- Frames a car-charging socket on an outdoor panel, carries its sprung cover, and gives the cover's seal a face to press on.
- Datum: socket axis and panel face.
- Socket barrel: 58.2 mm across, flat 22.1 above the axis.
- Screws: four of 3.5 mm on a 53 mm square, into the socket behind. A 2 mm sponge gasket lies under the bezel.
- Panel holes to hide: out to radius 57. Posts leave 152 mm of width.
- Light ring: 109 mm mean diameter, 2.4 wide, 2.3 thick, with 16 beads of 5.5 and a 3.5 pipe behind each; flush with the front.
- Cover: knuckle 26 wide on a 4 mm pin, 46 below the axis and 10 out. Its rim shuts at 5.5 out; its seal lands at radius 32.5, 5 out.
- Spring leg: 0.9 wire, at (-9.5, -43.2), pointing at the panel.
- Magnet: 6 x 2, 37.5 above the axis, flush.
- IK10, -25 to +40 °C. 3,000 a year.

So many seats in one small disc call for a moulding. Polycarbonate takes blows, and the V0 grade suits a part beside live contacts.

The disc is 122 mm across, which hides the panel's holes, and 5 mm high, where the seal lands. Its back is hollowed 1.4 mm deep inside a thin skirt, so the 2 mm gasket is squeezed by 30%. Four 9 mm bosses stand on the panel under the screws. They take the clamping force directly, so the sealing face is not bent.

The opening keeps the barrel's flat, with about 0.25 mm of play. A beaded groove takes the light ring, with a 4.5 mm hole for each pipe.

Two lugs, 4.2 mm thick, stand 0.3 mm clear of the cover's knuckle on each side. Their 4.2 mm bores are formed in line by two slides in the tool, so the pin turns freely without drilling.

The lugs' feet have a 0.5 mm radius, as polycarbonate can crack at a sharp corner under a blow, most of all in the cold. The radius is cut short only where the light ring's groove passes their lower outer corners. The shut cover stays 0.5 mm off the disc, so it clears this radius.

CAD program (CadQuery, mm):

```python
"""Socket bezel."""

import cadquery as cq
from math import cos, radians, sin, sqrt, tan

DRAFT = 0.6
CLEAR = {3: 3.4, 3.5: 3.9, 4: 4.5, 5: 5.5, 6: 6.6, 12: 14}  # clearance holes by thread
WELL_D = 51.8
WELL_FLAT = 18.9
SOCKET_WALL = 3
SOCKET_SCREW_PITCH = (53, 53)
SOCKET_BLEND = 0.6
BEZEL_D, BEZEL_H, BEZEL_SKIRT = 122, 5, 1.5
BEZEL_GASKET_FITTED = 1.4
BEZEL_BOSS_D = 9
LIGHTS, RING_D, RING_W, LIGHT_D = 16, 109, 2.4, 5.5
RING_T = 2.3
GATE_POCKET = (3, 0.6)
HINGE_Y, HINGE_Z, HINGE_W, KNUCKLE_W, KNUCKLE_R = -46, 10, 35, 26, 4.5
HINGE_BORE = 4.2
LUG_BLEND = 0.5  # at the lugs' feet; it just clears the light ring's beads
CATCH = (0, 37.5)
MAGNET_D = 6
BEZEL_MAGNET_H = 2
SPRING_WIRE = 0.9
SPRING_R = 2.85
SPRING_TURNS = 20
SPRING_PITCH = 0.95
SPRING_L = SPRING_TURNS * SPRING_PITCH


def corners(pitch, at=(0, 0)):
    return [(at[0] + i * pitch[0] / 2, at[1] + k * pitch[1] / 2) for k in (-1, 1) for i in (-1, 1)]


def pair(pitch, y=0):
    return [(-pitch / 2, y), (pitch / 2, y)]


def polar(r, angle):
    return r * cos(radians(angle)), r * sin(radians(angle))


def lean(length, draft=DRAFT):
    """How far a drafted wall of that length leans."""
    return abs(length) * tan(radians(draft))


LIGHT_POINTS = [polar(RING_D / 2, k * 360 / LIGHTS) for k in range(LIGHTS)]


def pegs(points, d, root, tip):
    """Drafted round pegs, for bosses and cored holes: d across at z = tip, wider at z = root."""
    peg = cq.Solid.makeCone(
        d / 2 + lean(tip - root),
        d / 2,
        abs(tip - root),
        cq.Vector(0, 0, root),
        cq.Vector(0, 0, 1 if tip > root else -1),
    )
    return cq.Workplane("XY").pushPoints(points).eachpoint(lambda loc: peg.moved(loc))


def discs(points, d):
    """Round holes, to be taken from the bezel."""
    return cq.Workplane("XY").pushPoints(points).circle(d / 2).extrude(BEZEL_H)


def flatted(d, flat, z=0):
    """A circle with a flat at y = flat, at height z."""
    x = sqrt((d / 2) ** 2 - flat**2)
    return (
        cq.Workplane("XY", origin=(0, 0, z))
        .moveTo(-x, flat)
        .threePointArc((0, -d / 2), (x, flat))
        .close()
        .val()
    )


def barrel(grow, root, tip):
    """The well's outline, grown by grow at z = root, and drafted narrower toward z = tip."""
    outlines = [
        flatted(WELL_D + 2 * g, WELL_FLAT + g, z)
        for g, z in ((grow, root), (grow - lean(tip - root), tip))
    ]
    return cq.Workplane(obj=cq.Solid.makeLoft(outlines, True))


def beaded_ring(play=0):
    """The light ring's face, with a bead at each light; it narrows inward."""
    half, bead, floor = RING_W / 2 + play, LIGHT_D / 2 + play, BEZEL_H - RING_T
    r, top = RING_D / 2, BEZEL_H + RING_T  # the ring runs on past the front, to trim the lugs' feet
    ring = (
        cq.Workplane("XZ")
        .polyline([(r + 0.05 - half, floor), (r + half - 0.05, floor), (r + half + 0.05, top), (r - half - 0.05, top)])
        .close()
        .revolve(360, (0, 0, 0), (0, 1, 0))
    )
    cone = cq.Solid.makeCone(bead - 0.05, bead, RING_T, cq.Vector(0, 0, floor), cq.Vector(0, 0, 1))
    beads = cq.Workplane("XY").pushPoints(LIGHT_POINTS).eachpoint(lambda loc: cone.moved(loc))
    return ring.union(beads)


lug_r, lug_t = KNUCKLE_R - 0.5, (HINGE_W - KNUCKLE_W) / 2 - 0.3

bezel = (
    cq.Workplane(obj=cq.Solid.makeCone(BEZEL_D / 2, BEZEL_D / 2 - 0.2, BEZEL_H))
    .faces(">Z")
    .edges()
    .fillet(2)
)
bezel = bezel.cut(cq.Workplane("XY").circle(BEZEL_D / 2 - BEZEL_SKIRT).extrude(BEZEL_GASKET_FITTED))
bezel = bezel.union(pegs(corners(SOCKET_SCREW_PITCH), BEZEL_BOSS_D, BEZEL_GASKET_FITTED, 0))
# the sharp hollow edges, round the skirt and the bosses
bezel = (
    bezel.edges("%CIRCLE")
    .filter(lambda e: abs(e.Center().z - BEZEL_GASKET_FITTED) < 0.01)
    .fillet(SOCKET_BLEND)
)

pocket_d, pocket = GATE_POCKET  # takes what is left of the light ring's gate
bezel = bezel.cut(
    pegs([((RING_D + LIGHT_D - pocket_d) / 2 + pocket, 0)], pocket_d, BEZEL_H, BEZEL_H - RING_T)
)
bezel = bezel.cut(barrel(SOCKET_WALL + 0.45, 0, BEZEL_H))
bezel = bezel.cut(pegs([CATCH], MAGNET_D + 0.1, BEZEL_H, BEZEL_H - BEZEL_MAGNET_H))

bezel = bezel.cut(discs(corners(SOCKET_SCREW_PITCH), CLEAR[3.5]))
bezel = bezel.cut(discs(LIGHT_POINTS, CLEAR[4]))
bezel = bezel.cut(
    discs([(-SPRING_L / 2, HINGE_Y + SPRING_R - 0.15)], SPRING_WIRE + 0.3)
)  # takes the spring's fixed leg

for x, y in pair(HINGE_W - lug_t, HINGE_Y):
    lug = (
        cq.Workplane("XY", origin=(x, y, BEZEL_H))
        .rect(lug_t, 2 * lug_r)
        .extrude(HINGE_Z + lug_r - BEZEL_H, taper=DRAFT)
        .faces(">Z")
        .edges("|X")
        .fillet(lug_r - 0.3)
    )
    bezel = bezel.union(lug)
# the lugs' feet
bezel = (
    bezel.edges("%LINE")
    .filter(lambda e: abs(e.Center().z - BEZEL_H) < 0.01 and e.Center().y < 0)
    .fillet(LUG_BLEND)
)
bezel = bezel.cut(beaded_ring(0.08))  # after the feet, which it cuts short at their lower outer corners

bezel = bezel.cut(
    cq.Workplane("YZ", origin=(0, HINGE_Y, HINGE_Z))
    .circle(HINGE_BORE / 2)
    .extrude((HINGE_W + 1) / 2, both=True)
)

result = bezel
```
